At each hip of a walking robot, a servo bracket is screwed to the web of an upright aluminium channel. This part keeps the four nuts inside the channel from turning while the screws are driven from the other side.

Datum: the web's inner face; x from the channel's outer end, z from the lower flange's inner face.
- Free space: 30 mm long, 54 mm high, 15.9 mm deep.
- M3 nuts at (4.7, 14.9), (4.7, 28.9) and (19.35, 21.9); an M4 nut at (19.35, 11.6). All must bear on the metal web.
- Each flange carries two round nuts, 7.9 mm across, which stand 2 mm into the channel at x = 8 and 21.5, centred 5.5 mm from the web.
- The web has a spare 3.2 mm hole at (4.7, 46.8).
- The part must stay put while the robot walks. Dry indoor use.
- 12 a year.

The nuts must clamp metal, so the plate only surrounds them. It is 2 mm thick, while the M3 nuts are 2.4 and the M4 nut 3.2 mm high: none of the bracket's clamping force passes through plastic.

The hexagonal openings are 5.8 and 7.3 mm across flats, 0.3 mm more than the nuts. A nut measures 6.35 or 8.1 mm over its corners, so it cannot turn.

The plate is as long as the channel, 30 mm, and 48 mm high. That leaves 3 mm at either flange, and clears the round nuts by 1 mm. An M3 screw through the spare hole in the web holds it.

The load is only the tightening torque. A flat PETG print, without support, does this and makes the hexagons at no extra work.

The part in CadQuery (millimetres):

```python
"""Nut plate. Lies in the post (the channel) and keeps the four nuts of the cradle (the servo bracket) from turning.

The origin is halfway through the plate, level with J2, the leg's lift axis, and abreast of the hip's upright axis, 19.5 from it.
The channel's outer end is at x = -15.5, and the brief's x runs from there toward -x.
The lower flange's inner face is at y = -21.9, and the brief's z runs from there toward +y.
"""

import math

import cadquery as cq

KNEE_T = 1.9  # knee forks
M3_HOLE = 3.2
NUT_POCKET = {3: 5.8, 4: 7.3}
FORK_W = 56
FORK_IN = FORK_W / 2 - KNEE_T
HORN_PCD = 14
SERVO_L = 40.4
SERVO_NOSE = 10.1
SERVO_MID = SERVO_NOSE - SERVO_L / 2
EAR_X = 49.5
IDLER_GAP = 1.5  # between fork and cradle
CRADLE_FOOT = IDLER_GAP - FORK_IN  # outer face of the idler flange
CRADLE_ROWS = (0, -10.3)
CROSS_R = HORN_PCD / 2
TAIL = SERVO_MID - EAR_X / 2  # the ear that lies away from the axis
POST_H = 60.325
POST_T = 3.175
POST_L = 30
POST_FOOT = CRADLE_FOOT - 0.5  # from J2
LOBE_U = -15.5
NUT_PLATE_T, NUT_PLATE_SCREW = 2, (-20.2, POST_FOOT + 50)
POST_M4 = [(TAIL, CRADLE_ROWS[1])]  # u, and height over J2
POST_M3 = [(2 * SERVO_MID, CROSS_R), (2 * SERVO_MID, -CROSS_R), (TAIL, CRADLE_ROWS[0])]

low, high = POST_FOOT + POST_T + 3, POST_FOOT + POST_H - POST_T - 3
part = (
    cq.Workplane("XY")
    .box(POST_L, high - low, NUT_PLATE_T, centered=(False, False, True))
    .translate((LOBE_U - POST_L, low, 0))
    .edges("|Z")
    .fillet(1)
)
for places, d in ((POST_M4, 4), (POST_M3, 3)):
    for u, v in places:
        nut = (
            cq.Workplane(cq.Plane(origin=(u, v, 0), xDir=(0, 1, 0), normal=(0, 0, 1)))
            .polygon(6, NUT_POCKET[d] / math.cos(math.pi / 6))
            .extrude(NUT_PLATE_T, both=True)
        )
        part = part.cut(nut)
part = (
    part.faces(">Z")
    .workplane(origin=(0, 0, 0))
    .pushPoints([NUT_PLATE_SCREW])
    .hole(M3_HOLE)
)

result = part
```
